We need the long wall of a sealed tub in the middle of a warehouse robot's welded frame; 600 a year. Measure from the robot's middle and from the tub floor's top, on which the wall stands.

- The upper floor's underside is 174 mm up. The wall meets cross walls at 432 mm ahead and behind.
- The sealed tub is shorter: its own end walls are welded to this wall at 326 to 330 mm ahead and behind.
- A steel plate closes the rear at 455 mm behind; there the wall may be at most 129 mm high. It brings up to 1.5 kN upward.
- A swinging beam, 15 mm thick and centred 409 mm behind, is lifted in from below. Keep 338 to 424 mm behind open to a height of 100 mm; the upper corners may be rounded.
- A pivot socket with a 30 mm spigot sits 160 mm ahead, 69 mm up, and brings 1.5 kN in any direction.
- A cable frame centred 125 mm behind, 150 mm up, needs a 72 x 16 mm opening and two M4 screws 86 mm apart.

The tub must keep out splashes.

This wall is a deep web with one bad place: the opening for the beam. I use 4 mm S355 plate, laser-cut, because every feature is a flat outline and the steel welds well.

The wall is 174 mm high, with a 129 mm tail to the rear plate. The opening is 104 mm high, which leaves 70 mm of plate above it. The rear plate's 1.5 kN acts about 120 mm from the opening's front edge and gives 180 Nm. With a section modulus of 4 × 70²/6 = 3,270 mm³, that is 55 MPa, even without help from the floors. The worst section lies further back: the wall steps down to its tail at 432 mm, which leaves a neck of 28.7 mm between that step and the opening's rear corner. The lever there is about 33 mm, so 50 Nm on 4 × 28.7²/6 = 549 mm³ gives 91 MPa, a quarter of the steel's yield. The step's sharp inner corner is pressed, not pulled. The opening's upper corners have 8 mm radii to spread that stress. At 100 mm up they reach 1.1 mm into the opening's ends, still 6 mm clear of the beam.

The socket's hole is 30.4 mm, so the spigot locates it with 0.2 mm all round and the weld closes the gap. The cable frame's two M4 holes are tapped straight into the plate, so no loose nuts are needed inside the tub.

The model, in build123d:

```python
"""Side wall. Its tail reaches over the swinging beam to the rear plate.
In the sketch x points to the rear and y up, from the robot's middle and the tub floor's top. The heights listed below are from the warehouse floor, and TUB_Z is taken off them."""

from build123d import *

SHEET = 2  # the lining sheet outside each cross wall
CORE_Y = 440
RAIL_X = 263
PLATE = 4
CORE_T = 6
RAIL_T = 8
SLOT_PLAY = 0.2
FLOOR_Z, SLOT_FLOOR_Z, BAY_FLOOR_Z = 32, 165, 210  # undersides
TUB_Z = FLOOR_Z + PLATE
TUB_X, TUB_Y = 130, 326  # inside of the tub
WALL_Y = CORE_Y - SHEET - CORE_T
ENTRY_SCREWS = (-43, 43)
ENTRY_WINDOW = (72, 16)
WALL_ENTRY = (125, 186)
PIVOT_Y = -160
PIVOT_Z = 105
SOCKET_SPIGOT = 30
REAR_SHIFT = TUB_Y - TUB_X  # the rear pivot is set out from the tub's back as the one ahead is from this wall
PIVOT_PLATE_Y = REAR_SHIFT + RAIL_X - RAIL_T / 2
BEAM_ARCH = (TUB_Y + 3 * PLATE, 424, 140)  # from, to, top: the beam comes up into it through each side wall


def entry_cutout(*places):
    """The window and tapped holes for a cable entry plate, in a sketch."""
    with Locations(*places):
        RectangleRounded(*ENTRY_WINDOW, 4, mode=Mode.SUBTRACT)
        with Locations(*[(x, 0) for x in ENTRY_SCREWS]):
            Circle(2, mode=Mode.SUBTRACT)


def round_holes(spots, d):
    """Holes in a sketch."""
    with Locations(*spots):
        Circle(d / 2, mode=Mode.SUBTRACT)


start, end, top = BEAM_ARCH
with BuildPart() as wall:
    with BuildSketch() as outline:
        Rectangle(2 * WALL_Y, BAY_FLOOR_Z - TUB_Z, align=(Align.CENTER, Align.MIN))
        Rectangle(PIVOT_PLATE_Y, SLOT_FLOOR_Z - TUB_Z, align=Align.MIN)
        with Locations((start, 0)):
            Rectangle(end - start, top - TUB_Z, align=Align.MIN, mode=Mode.SUBTRACT)
        fillet(outline.vertices().filter_by_position(Axis.Y, top - TUB_Z - 1, top - TUB_Z + 1), 8)
        entry_cutout((WALL_ENTRY[0], WALL_ENTRY[1] - TUB_Z))
        round_holes([(PIVOT_Y, PIVOT_Z - TUB_Z)], SOCKET_SPIGOT + 2 * SLOT_PLAY)
    extrude(amount=PLATE)

result = wall.part
```
